Boxes of 400 × 300 mm with drugs and samples ride on this shelf in a delivery robot's cabinet. The cabinet's walls are 356 mm apart. On each wall a level runner, 18 mm wide, carries the shelf, and upright stops at the runner's ends, 10 mm high and 482 mm apart, keep it from sliding when the robot brakes. Staff lift the shelf over the stops and draw it out to clean it with disinfectant, which must be able to run off. The load is 150 N, possibly all in the middle. With two shelves in each robot, 400 are made a year.

Since staff lift it out by hand, it should be light: 2 mm aluminium 5052 makes it about 1.1 kg. It is laser cut, folded up on all four sides and powder coated.

At 352 × 480 mm it has 2 mm of play to each wall and 1 mm to each stop. The rim is 18 high, so boxes can't slide off, and inside it 348 × 476 mm are free for a 400 × 300 box. The rims end 6 mm short of the corners; there the cleaning liquid runs out, and no corner has to be welded.

Between the runners it spans 320 mm. With 150 N along the middle the floor alone sees 150 × 320/4 = 12 N m, and 480 × 2²/6 = 320 mm³ makes that 38 MPa. The end rims stiffen it further.

The part in FreeCAD (millimetres):

```python
"""Shelf."""

import FreeCAD as App
import Part
from FreeCAD import Vector

SHELF_T = 2
SHELF_W = 352
SHELF_L = 480
SHELF_RIM = 18


def rounded_box(width, length, height, z, radius):
    """A box along Y, centred on the Z axis, with its two long bottom edges rounded."""
    box = Part.makeBox(width, length, height, Vector(-width / 2, -length / 2, z))
    edges = [e for e in box.Edges
             if abs(e.CenterOfMass.z - z) < 0.01 and abs(e.CenterOfMass.y) < 0.01]
    return box.makeFillet(radius, edges)


def channel(span, length):
    """A sheet along Y with both sides bent up, inside radius SHELF_T."""
    outside = rounded_box(span, length, SHELF_RIM, 0, 2 * SHELF_T)
    inside = rounded_box(span - 2 * SHELF_T, length, SHELF_RIM, SHELF_T, SHELF_T)
    return outside.cut(inside)


corner = 2 * SHELF_T + 2  # the rims stop short of the corners, which drain
sides = channel(SHELF_W, SHELF_L - 2 * corner)
ends = channel(SHELF_L, SHELF_W - 2 * corner).rotated(Vector(0, 0, 0), Vector(0, 0, 1), 90)

result = sides.fuse(ends).removeSplitter()
Part.show(result)
```
